The sheet-metal cover of a control box must be held at its front face, far from the plate that carries the electronics.

- Datum: the front of the mounting plate, which is 6 mm thick and can be reached from behind only until it is mounted.
- The cover's inside face is 218 mm in front of it.
- The cover is 2 mm steel and is taken off from the front with one M6 screw at each point. The part has to stay behind on the plate.
- Loads: 50 N across the free end when the truck jolts, and a hand pressing on the cover with 300 N.
- Two are used in each truck, 240 a year.

The distance calls for a long spacer with a thread at each end. Round rod of 6061 aluminium, 14 mm thick, is sawn, faced to 218 mm in the lathe and tapped M6 at both ends, 16 mm deep. The saw alone won't do: an end 0.1 mm out of square across its 14 mm would set the far end 1.6 mm aside. No other machining is needed.

The side load sizes the rod: 50 N x 218 mm on a section modulus of 269 mm³ gives 40 MPa. The 300 N push is only 2 MPa along it. The 14 mm end face also gives the screw through the plate a broad seat, so the pillar stands square, and it leaves 4 mm of wall round the thread.

Both ends are alike, so it can't be fitted the wrong way round. The screw from behind keeps it on the plate when the cover's screw is undone, but it must be set with medium thread locker before the plate is mounted. Both threads are right-handed, so a cover screw that sticks would otherwise turn the pillar off the screw behind, which can't be reached any more.

The part in FreeCAD (millimetres):

```python
"""Cover pillar."""

import FreeCAD as App
import Part
from FreeCAD import Vector

PITCH = {3: 0.5, 4: 0.7, 5: 0.8, 6: 1, 8: 1.25, 10: 1.5, 12: 1.75, 16: 2, 18: 2.5}
CORE = {3: 2.5, 4: 3.3, 5: 4.2, 6: 5, 8: 6.8, 10: 8.5, 12: 10.2, 16: 14, 18: 15.5}
POST_X = -527
POST_DEEP = 60
POST_FRONT = POST_X - POST_DEEP / 2
BOX_T = 2
BOX_FACE = -783
RACK_T = 6
RACK_X = POST_FRONT - RACK_T
PILLAR_D, PILLAR_L = 14, RACK_X - BOX_FACE - BOX_T


def holes(shape, seats, d, depth, start=0):
    """Plain holes from start to depth below each seat."""
    return shape.cut([
        Part.makeCylinder(d / 2, depth - start, point + inward * start, inward)
        for point, inward in seats
    ])


def tapped(shape, seats, d, start, length):
    """Blind threads that begin start below each seat, with the tap drill's hole under them."""
    shape = holes(shape, seats, d, start + length, start)
    return holes(shape, seats, CORE[d], start + length + 3 * PITCH[d], start)


pillar = Part.makeCylinder(PILLAR_D / 2, PILLAR_L)
seats = [
    (Vector(0, 0, PILLAR_L), Vector(0, 0, -1)),
    (Vector(0, 0, 0), Vector(0, 0, 1)),
]
pillar = tapped(pillar, seats, 6, 0, 16)

result = pillar
Part.show(result)
```
